On top of a robot's arm, eight M5 screw heads sit in a round recess that needs a neat, removable cover, flush with the arm. Down from the arm's top face, the recess is 66 mm across for the first 2 mm, then 50 mm across to a floor at 8 mm. The heads stand 5 mm high on a 38 mm circle, and an M4 thread lies in the middle of the floor. The cover carries no load beyond its own screw and an occasional hand. It sees workshop air and some spray, and should match the painted arm. 60 a year.

A disc 65.6 mm across and 2 mm thick fills the upper step flush, with 0.2 mm of gap all round for paint. It rests on the 8 mm wide ledge and clears the screw heads by 1 mm.

One countersunk M4 in the middle holds it. Its countersink is 9.2 mm wide and 2.35 mm deep, more than the disc's thickness, so the disc needs material below it. I add a boss 14 mm across that reaches 6 mm down to the recess floor. It also takes the screw's pull directly; without it, tightening would dish the thin disc. The screw heads begin at a radius of 14.75 mm, well clear of the boss.

The cap is turned from 6061 bar, the boss from one side and the countersink from the other. Aluminium takes the same paint as the arm.

The part in build123d (millimetres):

```python
"""Shoulder cap, upright; z = 0 is the disc's underside, 2 mm below the arm's top face."""

from build123d import *

CLEAR = {3: 3.4, 4: 4.5, 5: 5.5, 6: 6.6, 10: 11}  # ISO 273, medium
LEAD_IN = 0.5
CAP_D = 66
CAP_THICK = 2
CAP_BOSS = 14
CAP_SINK = 9.2
SCREW_ROOM_H = 8


def half_section(*corners):
    """The half section of a round piece from (diameter, z) corners; a third number chamfers that corner."""
    points = []
    for k, (d, z, *broken) in enumerate(corners):
        here = Vector(d / 2, 0, z)
        beside = [Vector(c[0] / 2, 0, c[1]) for c in (corners[k - 1], corners[(k + 1) % len(corners)])]
        points += [here + (other - here).normalized() * broken[0] for other in beside] if broken else [here]
    return Face(Wire.make_polygon(points))


def shoulder_cap_section():
    d, boss = CAP_D - 0.4, CAP_THICK - SCREW_ROOM_H
    return half_section((CLEAR[4], boss), (CAP_BOSS, boss, LEAD_IN), (CAP_BOSS, 0), (d, 0, 0.3), (d, CAP_THICK), (CAP_SINK, CAP_THICK), (CLEAR[4], CAP_THICK - (CAP_SINK - CLEAR[4]) / 2))


with BuildPart() as cap:
    revolve(shoulder_cap_section(), Axis.Z)

result = cap.part
```
